Design the outlet fitting of a silicone valve that works at up to 7 bar. Heights are from the body's foot face. The body offers an M12x1 thread from 2 to 16 mm, a 13 mm counterbore 2 mm deep for an O-ring 10.5 x 1.5, and an 11 mm bore that ends at 18 mm on a step with a 7 mm hole. Against that step the fitting must shut in a rod seal, 8 mm outside and 2.4 mm long, between two washers of 7.95 x 1.2 mm. A 4.95 mm rod passes through them; its tip moves between 12.2 and 7.2 mm. Below, the fitting takes a needle adapter with an M5 thread 6 mm long, and at -7 mm it stands on a holder ring with a 10 mm bore. It must come off with a spanner for cleaning. Yearly need: 300.

The fitting is both plug and seal housing, so seal, washers and needle come away with it. It is turned from 303 stainless bar, because silicone is scraped off it often, and two flats 14 mm apart are milled for the spanner.

A 16 mm shoulder seats on the body's foot. The top stops at 17.8 mm, 0.2 mm short of the step, so the shoulder always seats first. The 8 mm gland starts at 13.2 mm: washer, seal and washer add up to 4.8 mm and end on the step at 18 mm. A chamfer at its mouth leads the seal in.

Under the gland a 6.8 mm chamber leaves a ledge for the lower washer. It goes down to 2 mm, so the rod's tip keeps 5.2 mm of room when open. The O-ring sits on a 10.6 mm neck; the 1.2 mm gap squeezes its cord by 20%. M5 runs through the last 9 mm.

The part in build123d (millimetres):

```python
"""Valve outlet. M12x1 into the body, where it seats on its shoulder, seals on its neck and shuts the lower seal in between two washers; M5 for the Luer-lock adapter."""

import math
from build123d import *

PX = (1, 0, 0)
NY = (0, -1, 0)
PZ = (0, 0, 1)
ADD, CUT = Mode.ADD, Mode.SUBTRACT
BOTH = (-1, 1)


def frame(origin=(0, 0, 0), x=PX, z=PZ, on=Plane.XY):
    """A plane whose origin and axes are given in the plane that it stands on."""
    return Plane(on.location * Plane(origin, x_dir=x, z_dir=z).location)


def both(half, middle=0):
    return [middle - half, middle + half]


LOWER_RING = (-13, -7)
VALVE_SOCKET = 18
SEAL_D = 8
SEAL_L = 2.4
SEAL_WASHER_T = 1.2
LOWER_GLAND = VALVE_SOCKET - SEAL_L - 2 * SEAL_WASHER_T
NECK_D = 10.6
NECK_L = 2


def outline(points, plane=Plane.XY, voids=(), ports=()):
    """A sketch through points (x, y) or (x, y, corner radius), less voids of the same form and round ports (x, y, d)."""
    with BuildSketch(plane) as sketch:
        for loop, mode in ((points, ADD), *((void, CUT) for void in voids)):
            face = Face(Wire.make_polygon([p[:2] for p in loop]))
            for radius in {p[2] for p in loop if len(p) > 2}:
                face = face.fillet_2d(radius, [v for v in face.vertices() if any(p[2:] == (radius,) and math.dist(p[:2], (v.X, v.Y)) < 1e-6 for p in loop)])
            add(face if face.normal_at().Z > 0 else -face, mode=mode)
        for x, y, d in ports:
            with Locations((x, y)):
                Circle(d / 2, mode=CUT)
    return sketch.sketch


def rectangle(x0, x1, y0, y1, radius=0):
    return [(x, y, radius) if radius else (x, y) for x, y in ((x0, y0), (x1, y0), (x1, y1), (x0, y1))]


def block(x0, x1, y0, y1, z0, z1, mode=ADD, radius=0, plane=Plane.XY):
    """A box between its faces, with rounded upright edges."""
    extrude(outline(rectangle(x0, x1, y0, y1, radius), plane.offset(z0)), z1 - z0, dir=plane.z_dir, mode=mode)


def turned(profile, plane=Plane.XY, mode=ADD):
    """A profile of (radius, z) revolved about the plane's z."""
    revolve(outline(profile, frame(z=NY, on=plane)), Axis(plane.origin, plane.z_dir), mode=mode)


OUTLET_TOP, CHAMBER_D, CHAMBER_Z = VALVE_SOCKET - 0.2, 6.8, 2

neck = NECK_D / 2
with BuildPart() as part:
    turned([(2.5, LOWER_RING[1]), (8, LOWER_RING[1]), (8, 0), (neck, 0), (neck, NECK_L), (6, NECK_L), (6, VALVE_SOCKET - 3.2), (neck, VALVE_SOCKET - 2.5), (neck, OUTLET_TOP),
            (SEAL_D / 2 + 0.3, OUTLET_TOP), (SEAL_D / 2, OUTLET_TOP - 0.8), (SEAL_D / 2, LOWER_GLAND), (CHAMBER_D / 2, LOWER_GLAND), (CHAMBER_D / 2, CHAMBER_Z), (2.5, CHAMBER_Z)])
    for s in BOTH:
        block(*both(2, s * 9), -9, 9, LOWER_RING[1], 0, CUT)

result = part.part
```
